This is the body of a pool vacuum between its neck and its pump, and the user must see the dirt inside; 30,000 are made a year, for chlorinated water. From the nozzle's tip, a neck spigot of 54 x 34 mm enters by 25 mm, up to a shoulder of 55 x 35 mm that slants by 9 degrees, and has a 4.2 mm hole on each side 19 mm in; a filter cone on the same axis grows from 58 x 41 mm at 28 mm to 115 mm diameter at 221 mm; and a drain duct, 19 x 22 mm outside, is bonded in 36 mm below the axis, with its valve seat 49 mm from the tip. The pump unit, whose axis lies 9 mm higher, meets the rim at 305 mm with a shoulder of 161 mm diameter, an O-ring of 2.5 mm cord on a 146.3 mm seat 33 mm inside the rim, a 3.2 mm key on the low side, 32 mm to the right as seen from the pump, and at top and bottom, 8 mm inside the rim, a 12 mm boss with a knob, whose turning lip pulls at 10.35 mm radius and whose 3 mm detent stands at 11.5 mm; a push of 100 N runs along the body.

The filter must come out through the rim, and so must the mould's core. The section therefore grows all the way, from about 60 x 41 mm at the nozzle to 159 mm at the rim, with a wall of 2.3 mm. The wall thins to 1.9 mm at the inner end of the seal's bore, and is over 6 mm thick where the nozzle's sleeve joins it; there it cools slowly and may show sink marks. One long polished core then gives a clear view through the ABS, in its transparent grade.

A keel under the nose makes room for the drain at the low side. Its slanted front face carries the port.

In the nozzle, two conical catches hold the neck. They stand 0.55 mm proud and have 22 degree flanks, so the neck pushes on and pulls off by hand. A neck shoulder of 55 x 35 mm overlaps the nozzle's tip by only 0.2 mm a side, which the spigot's 0.15 mm of play and the mouldings' scatter can use up, so the push of 100 N has no sure stop yet. The shoulder must change before either part is made: the neck's designer is asked to widen it by 1 mm on each side, to 57 x 35 mm, so that its round sides overlap the tip by 1.2 mm. The tip, 60 mm wide round a mouth of 54.7 mm, has room for that. The shoulder's height stays, because the neck's flat top and bottom set how far it swings in the cleaner's head.

The seal's bore narrows inward from 155 to 150.2 mm, so the O-ring is squeezed only at the end of the stroke, by 11%. The rim is thickened over 12 mm and carries two raised arcs of 9.3 mm radius, with their crowns 10.2 mm from the knobs' axes, for the lips to pull on. Notches for bosses and key let it fit one way only.

The model, in CadQuery:

```python
"""Canister. The origin is at the nozzle's tip, on the neck spigot's axis; z runs toward the rim and x points up."""

import cadquery as cq
from math import cos, radians, sin, tan

WALL = 2.2
DRAFT = 0.6
CORNER = 1
SPIGOT_R = 27
SPIGOT_FLAT = 17
NOZZLE_SLANT, CATCH_AT, CATCH_D, SLEEVE_END = 9, 19, 4, 28
CATCH_DEPTH = 0.4
CATCH_RAMP = 22
RIM_AT, POWER_RISE = 305, 9
CANISTER = (  # z, top, bottom, half width, roundness
    (0, 20.5, -20.5, 30, 0.05), (28, 30, -24.5, 34, 0.15), (62, 41, -30, 39.5, 0.55), (102, 53.5, -37.5, 47, 0.85),
    (162, 68, -50, 59, 1), (205, 76.5, -58.5, 67.5, 1), (238, 82, -64, 73, 1), (268, 86, -68, 77, 1), (RIM_AT, 88.5, -70.5, 79.5, 1))
RIM_R, RIM_BAND, RIM_BORE, SEAL_BORE, SEAL_LENGTH = 81.5, 12, 77.5, 75.1, 37
KEEL_HALF, KEEL_R, KEEL_TIP, KEEL_END, KEEL_SLANT = 16, 10, (-50, 50), (-61.5, 240), 41  # x, z
DRAIN_X, DRAIN_HEIGHT, DRAIN_WIDTH, DRAIN_SEAT = -36, 19, 22, 49
KEY_Y = -32
LOCK_Z = -8
LOCK_TOP = 83.3
LOCK_BOSS_D = 12
LOCK_ARC_R = 10.2
DETENT_D, DETENT_DEPTH = 3, 0.2
DETENT_AT = LOCK_ARC_R - DETENT_DEPTH + DETENT_D / 2


def slope(length, draft=DRAFT):
    return abs(length) * tan(radians(draft))


def turned(*profile):
    """A profile of (radius, z) turned about Z."""
    return cq.Workplane("XZ").polyline(profile).close().revolve(360, (0, 0, 0), (0, 1, 0))


def across(half, *corners):
    """An outline of (x, z), from y = -half to half."""
    return cq.Workplane("XZ").workplane(offset=-half).polyline(corners).close().extrude(2 * half)


def duct(r, flat, z0, z1):
    """Round sides between a flat top and bottom, narrowing toward z1."""
    less = slope(z1 - z0)
    sides = turned((0, z0), (r, z0), (r - less, z1), (0, z1))
    return sides.intersect(across(r + 5, (-flat, z0), (flat, z0), (flat - less, z1), (less - flat, z1)))


def nozzle_front():
    """All that lies ahead of the nozzle's slanted tip."""
    at = lambda x: (CANISTER[0][1] - x) * tan(radians(NOZZLE_SLANT)) + 0.3
    return across(45, (-35, at(-35)), (35, at(35)), (35, -60), (-35, -60))


def canister_section(z, top, bottom, half, roundness, inset):
    top, bottom, half = top - inset, bottom + inset, half - inset
    y, crown, mid = half * sin(radians(46)), half * (1 - cos(radians(46))) * roundness, (top + bottom) / 2
    return (
        cq.Workplane("XY", origin=(0, 0, z))
        .moveTo(top - crown, -y)
        .threePointArc((top, 0), (top - crown, y))
        .threePointArc((mid, half), (bottom + crown, y))
        .threePointArc((bottom, 0), (bottom + crown, -y))
        .threePointArc((mid, -half), (top - crown, -y))
        .close()
        .val()
    )


def canister_body(inset):
    return cq.Workplane(obj=cq.Solid.makeLoft([canister_section(*row, inset) for row in CANISTER]))


def keel_face_z(x, inset=0):
    return KEEL_TIP[1] + (KEEL_TIP[0] - x) / tan(radians(KEEL_SLANT)) + inset / sin(radians(KEEL_SLANT))


def keel_front(inset=0):
    """All that lies ahead of the keel's slanted face."""
    return across(40, (-70, keel_face_z(-70, inset)), (0, keel_face_z(0, inset)), (0, -40), (-70, -40))


def keel_section(z, half, inset):
    fall = (KEEL_END[0] - KEEL_TIP[0]) / (KEEL_END[1] - KEEL_TIP[1])
    x0, x1 = KEEL_TIP[0] + fall * (z - KEEL_TIP[1]) + inset, -19.5 - inset / 2
    y, r = half - inset, KEEL_R - inset
    return (
        cq.Workplane("XY", origin=(0, 0, z))
        .moveTo(x1, -y)
        .lineTo(x0 + r, -y)
        .tangentArcPoint((-r, r))
        .lineTo(x0, y - r)
        .tangentArcPoint((r, r))
        .lineTo(x1, y)
        .close()
        .val()
    )


def keel(inset):
    ends = [keel_section(z, half, inset) for z, half in ((10, KEEL_HALF - 0.5), (KEEL_END[1] + inset, KEEL_HALF + 3))]
    return cq.Workplane(obj=cq.Solid.makeLoft(ends, True)).cut(keel_front(inset))


LOCKS = [cq.Plane((POWER_RISE, 0, RIM_AT + LOCK_Z), (0, 0, -1), (side, 0, 0)) for side in (1, -1)]  # z outward, x toward the nozzle


def lock_plan(lock, x, z, r, rear):
    """Round toward the nozzle, and running square to the rim."""
    half = slope(r / sin(radians(DRAFT)) + rear)
    tx, ty = r * sin(radians(DRAFT)), r * cos(radians(DRAFT))
    return (
        cq.Workplane(lock)
        .workplane(offset=z)
        .center(x, 0)
        .moveTo(-rear, -half)
        .lineTo(tx, -ty)
        .threePointArc((r, 0), (tx, ty))
        .lineTo(-rear, half)
        .close()
    )


def sleeve_root():
    """Where the sleeve and the outer wall are one."""
    return across(45, (-35, 17), (10, 17), (35, 4), (35, -5), (-35, -5))


canister = canister_body(0).union(keel(0))
# the keel meets the body in a closed loop within the body's lower face
keel_loop = [wire for face in canister.faces().vals() for wire in face.innerWires()]
canister = canister.newObject(keel_loop).edges().fillet(CORNER)

rim_band = (
    cq.Workplane("XZ")
    .moveTo(RIM_BORE - 1, -RIM_BAND)
    .lineTo(RIM_R - 2.3, -RIM_BAND)
    .lineTo(RIM_R - 1.7, -3)
    .lineTo(RIM_R - 1, -3)
    .tangentArcPoint((1, 1))
    .lineTo(RIM_R, 0)
    .lineTo(RIM_BORE - 1, 0)
    .close()
    .revolve(360, (0, 0, 0), (0, 1, 0))
    .translate((POWER_RISE, 0, RIM_AT))
)
canister = canister.union(rim_band)

for lock in LOCKS:  # the raised arcs that the locks turn against
    arc = lock_plan(lock, 0.9, RIM_BORE - 1.5, LOCK_ARC_R - 0.9, 0.9 - LOCK_Z).extrude(LOCK_TOP + 0.2 - (RIM_BORE - 1.5))
    limit = cq.Workplane(lock).transformed(rotate=(0, 1, 0)).workplane(offset=70).rect(40, 40).extrude(LOCK_TOP - 0.3 - 70)
    canister = canister.union(arc.intersect(limit))
for lock in LOCKS:  # notch for the knob's detent
    notch = (
        cq.Workplane(lock)
        .workplane(offset=RIM_R - 1.5)
        .center(DETENT_AT, 0)
        .circle((DETENT_D + 0.2) / 2)
        .extrude(LOCK_TOP - (RIM_R - 1.5))
    )
    canister = canister.cut(notch)

sleeve = duct(SPIGOT_R + 2 + slope(SLEEVE_END), SPIGOT_FLAT + 2 + slope(SLEEVE_END), 0, SLEEVE_END)
canister = canister.cut(canister_body(WALL + 0.1).union(keel(WALL)).cut(sleeve_root()).cut(sleeve))
seal = turned((0, -SEAL_LENGTH), (SEAL_BORE, -SEAL_LENGTH), (RIM_BORE, 0), (0, 0))
canister = canister.cut(seal.translate((POWER_RISE, 0, RIM_AT)))
for end in (-1, SLEEVE_END + 1):
    more = slope(end - CATCH_AT)
    canister = canister.cut(duct(SPIGOT_R + 0.15 + more, SPIGOT_FLAT + 0.15 + more, end, CATCH_AT))
canister = canister.cut(nozzle_front())

crest = CATCH_D / 2 - (CATCH_DEPTH + 0.1) / tan(radians(CATCH_RAMP))
for side in (1, -1):  # conical catches: the neck pushes on and pulls off with about 50 N
    catch = (
        cq.Workplane("XY", origin=(0, 0, CATCH_AT))
        .polyline([
            (0, side * (SPIGOT_R + 0.6)),
            (CATCH_D / 2, side * (SPIGOT_R + 0.6)),
            (CATCH_D / 2, side * (SPIGOT_R + 0.1)),
            (crest, side * (SPIGOT_R - CATCH_DEPTH)),
            (0, side * (SPIGOT_R - CATCH_DEPTH)),
        ])
        .close()
        .revolve(360, (0, 0, 0), (0, 1, 0))
    )
    canister = canister.union(catch)

drain_port = (
    cq.Workplane("XY", origin=(DRAIN_X, 0, 15))
    .rect(DRAIN_HEIGHT + 0.2, DRAIN_WIDTH + 0.2)
    .extrude(DRAIN_SEAT + 3 - 15)
    .edges("|Z")
    .fillet(5.6)
)
canister = canister.cut(drain_port)

# For the locks' bosses, and for the key that lets the canister fit one way only.
key = cq.Workplane("XY", origin=(POWER_RISE - 90, KEY_Y, RIM_AT - 3.3)).box(30, 4, 4.3, centered=(False, True, False))
canister = canister.cut(key)
for lock in LOCKS:
    canister = canister.cut(lock_plan(lock, 0, 70, LOCK_BOSS_D / 2 + 0.35, 1 - LOCK_Z).extrude(20))

result = canister
```
